A robot joint's brake stops a steel star that sits on the motor shaft. The star must slip at about 4.7 N m, to spare the gear when it is caught at speed. Please design the lining; one goes on each side of the star.

The shaft is 32 mm across. The star's hub and the steel spacers outside the linings are flat and 43 mm across. The star is 2 mm thick, and between the spacers there is at most 4.9 mm for star and both linings. A spring presses the stack with 360 N; its force can be adjusted.

It runs dry, mostly clamped still, and slips only after a fault or power cut. Up to 0.1 mm of wear on each lining is allowed. Yearly need: 16,000.

Two faces at 360 N have to give 4.7 N m. A ring from 32.4 to 43 mm across has a mean radius of 18.85 mm, so the friction needed is 4.7/(2 × 360 × 0.01885) = 0.35. A phenolic friction compound gives about that on dry steel. The adjustable spring takes up the spread between batches.

I use the full width of the spacers, for the lowest pressure: 360 N over 628 mm² is 0.57 MPa. The bore clears the shaft by 0.2 mm all round, so the ring floats and wears evenly.

At 1.2 mm thick, two linings and the star take 4.4 mm of the 4.9 mm. The permitted wear removes a twelfth of each ring.

A plain flat ring without holes or tabs is pressed directly to shape.

The model, in build123d:

```python
"""Large friction ring."""

from functools import cache
from math import radians, tan
from build123d import *

WRIST_LENGTH = 119.85  # wrist 1 to wrist 3
WALL = 4
SLIDE_T, BAND_T = 1, 1.5
FLANK = 30
PILOT = 2
DECK_T = 6
HUB_H = 4
STAR_T = 2
SHIM_T = 0.8
LINING_T = 1.2
WAVE_H = 3
LOCK_H = 6
CODE_T = 2
LOCK_PITCH = 1
LOCK_PLAY = 0.5
ROD_OFFSET = 2.2
POST = 25
BOARD_T = 1.6
PLATE_T = 2
TRANSISTOR, WRIST_TRANSISTOR = (6, 5, 0.75), (3.3, 3.3, 1)
PAD_GAP = 1.15
BUS_PLUG = (5.2, 10.2, 18)
WRIST_PLUG = (5.3, 9.7, 17.6)
MOTOR_PLUG, WRIST_MOTOR_PLUG = (8.2, 21, 18), (5.6, 12, 14)  # MR60 and MR30
SIZES = dict(
    name=("Large", "Medium", "Small"),
    r=(75, 59, 45),  # housing
    out=(81, 62, 53),  # output end to the port's axis
    side=(80, 62, None),  # joint's axis to the port's shoulder; the wrist's length sets the small one
    crotch=(5, 3, 4),  # blend between barrel and port
    band=(14, 12, 9),
    rim=(53, 38, 32),  # port's axis to the middle of the sloping rim
    slope=(18, 22, 20),
    crown=(89, 72, 72),  # port's axis to the top of the cap
    crown_slope=(1, 4, 2),
    cap_screws=(6, 4, 3),
    cap_screw_r=(60, 46, 33.5),
    lip_r=(60, 46, 35),  # coupling
    neck_r=(56, 42.5, 32.5),
    port_r=(51, 38.5, 29),
    lip=(2.5, 2, 1.5),  # half the width of both lips
    mesh=(0.9, 0.7, 0.5),  # a third of a pocket's depth
    teeth=(16, 16, 12),
    lip_pin=((2.5, 14), (2, 12), (1.5, 10)),  # spring pin in the wide tooth
    neck_fillet=(1, 1, 0.75),
    throat_r=(45, 34, 29),  # bore under a casting's neck; it opens to the port's bore at the lip
    port_wall=(8, 6, 4),  # carries the neck
    brow=(7, 5, 0),  # added to that wall beyond the bulkhead, where the barrel doesn't back it
    clamp_screw=((6, 20), (5, 16), (3, 12)),
    clamp_screw_r=(66.5, 51.5, 39),
    rib=((72, 56), (60, 47), (8, 25)),  # between gear barrel and port: width and height
    rib_fillet=(3, 2, 0),  # at its top edges and its root
    gear=(32, 25, 20),  # catalogue size
    gear_r=(71, 55, 41),
    pitch_r=(40.6, 31.8, 25.4),
    race_r=(54, 42, 31.5),
    roller=(6, 5, 3.5),
    gear_screw=((5, 45), (4, 35), (3, 30)),
    gear_screw_r=(66, 51, 37.5),
    flange_screw=((6, 16), (5, 12), (4, 10)),
    flange_screw_r=(42, 31, 23.5),
    gear_at=(6, 4, 3),  # face of the output ring
    ring_at=(12, 10, 9),  # face of the outer ring
    wave_at=(20, 16, 14),
    wave_w=(13, 10, 9.5),
    brim_at=(42, 32, 29),  # flexspline's brim
    brim_t=(3, 2.5, 2),
    brim_r=(56, 44, 32),  # inner edge of its clamped rim
    cord=(1.5, 1.5, 1),  # O-rings on both faces of that rim, inside the screws
    shield_t=(3, 3, 3),  # seal plate
    bulkhead_t=(11, 9, 7),
    reader_inset=(0, 0, 0.3),  # hole for the encoder's plug, inside the gear's bolt circle: it clears the gear bore
    stator_r=(57.5, 42.5, 30),
    rotor_r=(35, 26, 18),
    stack=(26, 19, 14),
    end_turns=(9, 4.5, 5),
    deck=(109, 75, 70),  # top of the rear wall
    bearing=("6807", "6805", "6804"),
    journal_r=(17.5, 12.5, 10),
    nose=(4.2, 3.2, 3),  # shaft beyond its locating bearing
    land_r=(22.5, 16, 14),  # under the shaft seal
    seal_r=(27.5, 21, 17.5),
    bore_r=(12.5, 8.5, 7),  # hollow shaft
    brake_r=(16, 11, 9),  # under the brake stack
    guide_r=(11, 7.5, 6.5),
    pin_r=(40, 31, 25.5),  # brake pin from the axis
    pin_angle=(180, 180, 120),
    star_arm=(9, 8, 7),  # at the root
    spring_t=(0.7, 0.5, 0.25),  # brake's wave spring
    spring_free=(7, 5.5, 6),  # 0.1 of wear on each friction ring costs 8% of the force at most
    # The stars are set to slip at 4.7, 2.2 and 0.5 N m. Worn, and at a friction of 0.3, they hold 1.5 times what arm and payload ask;
    # new, and with the gear's losses added, they slip under its momentary peak.
    spring_force=(360, 230, 60),  # N
    post_r=(50, 37, 29),
    post_turn=(0, 0, 14),  # from a standoff to its cap screw
    upper_post=(19, 16, 12),
    board_r=(64, 49, 36),
    board_flat=(0, 0, 2.5),  # lets the port's plugs pass the board
    plug_angle=(300, 270, 240),  # motor connector
    motor_plug=(MOTOR_PLUG, MOTOR_PLUG, WRIST_MOTOR_PLUG),  # at a crawl one pin carries the crest of the rated current: 25, 20 and 6 A
    motor_plug_r=(48, 36, 27.7),
    motor_pin=(2.9, 2.9, 1.9),  # its holes in the board
    motor_pitch=(6, 6, 3.5),
    lead_slot=((26, 10), (26, 10), (16, 8)),  # passes that plug through the rear wall
    lead_r=(50, 35, 24),
    thermistor_turn=(14, 23, 38),  # from the socket of the winding's thermistor to the motor connector
    bridge_r=(40.5, 28.5, 23.5),  # row of six transistors under the board
    bridge_pitch=(7, 6.2, 4.6),
    transistor=(TRANSISTOR, TRANSISTOR, WRIST_TRANSISTOR),  # at rated torque the bridges lose 7, 5 and 1.7 W
    pad_w=(7, 7, 3.5),
    block_l=(42, 42, 28),  # heat block; transistors, pad and block pass the heat on at 3, 3 and 9 K/W
    block_step=(19.5, 19.5, 16.5),  # seat of its screws
    block_screw=((3, 25), (3, 25), (2, 20)),
    block_pitch=(34, 34, 20),
    block_hole=(DECK_T, DECK_T, 5),  # depth of their holes in the rear wall
    notch_w=(20, 20, 12),  # way of the leads
    notch_h=(POST, POST, 12),  # up the whole block, or an arch in its foot
    shaft_plug_r=(28, 21, 17.5),  # sockets of the wires from the shaft
    data_angle=(13, 17, 20),  # between those two sockets
    bus_plugs=((BUS_PLUG, BUS_PLUG), (WRIST_PLUG, BUS_PLUG), (WRIST_PLUG, WRIST_PLUG)),  # toward the shaft, toward the port
    lead_d=(2.9, 2.4, 1.4),  # motor leads in thin ETFE
    lead_awg=(12, 14, 20),  # 3.3, 2.1 and 0.6 mm2: 10 A a mm2 at most
    motor_torque=(6, 2, 0.6),  # lasting, N m; the large joint reaches its peak with 4.7, and its board allows no more
    motor_constant=(0.16, 0.1, 0.1),  # N m for each ampere of a phase's crest
    motor_ohms=(0.12, 0.15, 0.9),  # between two leads (elbow: 12 turns of 1.2 mm wire a tooth); peak torque at top speed then takes 43 V at most
    motor_amps=(30, 22, 8),  # crest at the joint's peak torque
    gear_torque=((281, 433, 841), (140, 204, 369), (64, 107, 191)),  # the reducer's limits for mean, repeated peak and momentary torque, N m
    rated=(280, 140, 42),  # at the output, N m; the gear passes 70%
    peak=(330, 150, 56),
    speed=(120, 180, 180),  # degrees a second
)


class Size:
    """One column of SIZES, and the sizes that follow from it."""

    def __init__(self, column):
        vars(self).update({key: values[column] for key, values in SIZES.items()})
        self.side = self.side or round(WRIST_LENGTH - self.out - SLIDE_T - self.band, 2)
        self.half = self.band / 2
        self.seam = SLIDE_T + self.half  # output end to the middle of its coupling
        self.root = self.lip + (self.lip_r - self.neck_r) * tan(radians(FLANK))
        self.clamp_r, self.lip_pin_r = self.r - BAND_T, (self.port_r + self.neck_r) / 2
        self.bearing_r = self.journal_r + 6
        self.wave_r, self.yoke_r = self.journal_r + 1.5, self.land_r - 1
        self.shim_r, self.slot_r = self.brake_r + 5.5, (self.brake_r + self.bore_r) / 2
        self.front_at = self.gear_at + PILOT
        self.nose_at, self.gland_r = self.front_at - self.nose, self.brim_r + 1
        self.guide_seat_r, self.hub_r = self.guide_r - 0.1, self.guide_r + 2.5
        self.tips, self.hub_top = -1.2 * self.mesh, self.seam + self.nose_at - 0.5  # from the middle of the coupling
        self.guide_seat = self.hub_top - self.tips
        self.race_at = (self.ring_at + self.brim_at) / 2 + 2
        self.shield_at = self.brim_at + self.brim_t
        self.bulkhead = self.shield_at + self.shield_t
        self.reader_hole_r = self.gear_screw_r - self.reader_inset
        self.rear_at = self.deck - DECK_T
        self.stack_at = self.rear_at - 2 - self.end_turns - self.stack
        self.brake_at = self.deck + HUB_H + 0.5
        self.star_at = self.brake_at + SHIM_T + LINING_T
        self.lock_at = self.star_at + STAR_T + LINING_T + SHIM_T + WAVE_H
        self.thread_at, self.code_at = self.lock_at - 2 * LOCK_PITCH, self.lock_at + LOCK_H + LOCK_PLAY
        self.code_r, self.shaft_end = self.brake_r - 1, self.code_at + CODE_T
        self.solenoid_r = self.pin_r + ROD_OFFSET
        self.board_at = self.deck + POST
        self.board_top = self.board_at + BOARD_T
        self.plate_at = self.board_top + self.upper_post
        self.plate_top = self.plate_at + PLATE_T
        self.screw_start = 180 / self.cap_screws
        self.post_start = self.screw_start - self.post_turn
        self.block_inner, self.block_h = self.pin_r + 1, POST - self.transistor[2] - PAD_GAP
        self.block_outer, self.arched = max(self.lead_r, self.block_inner) + 5, self.notch_h < self.block_h
        self.block_screw_r, self.notch_r = (self.block_inner + self.block_outer) / 2, self.lead_r - 1 + self.notch_w / 2
        self.rise_r = self.r - WALL - 2.5  # wires past the board's edge
        self.port_plug_r = self.rise_r - (16 if self.bus_plugs[1] is BUS_PLUG else 12)
        self.signal_plug_r = self.gear_screw_r - 9


LARGE = Size(0)


def half_section(corners):
    """Half section of a round piece from corners (r, z), (r, z, chamfer) or (r, z, 0, radius)."""
    with BuildSketch(Plane.XZ) as section:
        Polygon(*[corner[:2] for corner in corners], align=None)
        for r, z, *edge in corners:
            if edge:
                vertex = section.vertices().sort_by_distance((r, z))[0]
                chamfer(vertex, edge[0]) if edge[0] else fillet(vertex, edge[1])
    return section.sketch


def ring_section(inner, outer, height, edge=None, at=0):
    broken = (edge,) if edge else ()
    return half_section([(inner, at, *broken), (outer, at, *broken), (outer, at + height, *broken), (inner, at + height, *broken)])


@cache
def make_friction_ring(j):
    with BuildPart() as ring:
        revolve(ring_section(j.brake_r + 0.2, j.shim_r, LINING_T), Axis.Z)
    return ring.part


result = make_friction_ring(LARGE)
```
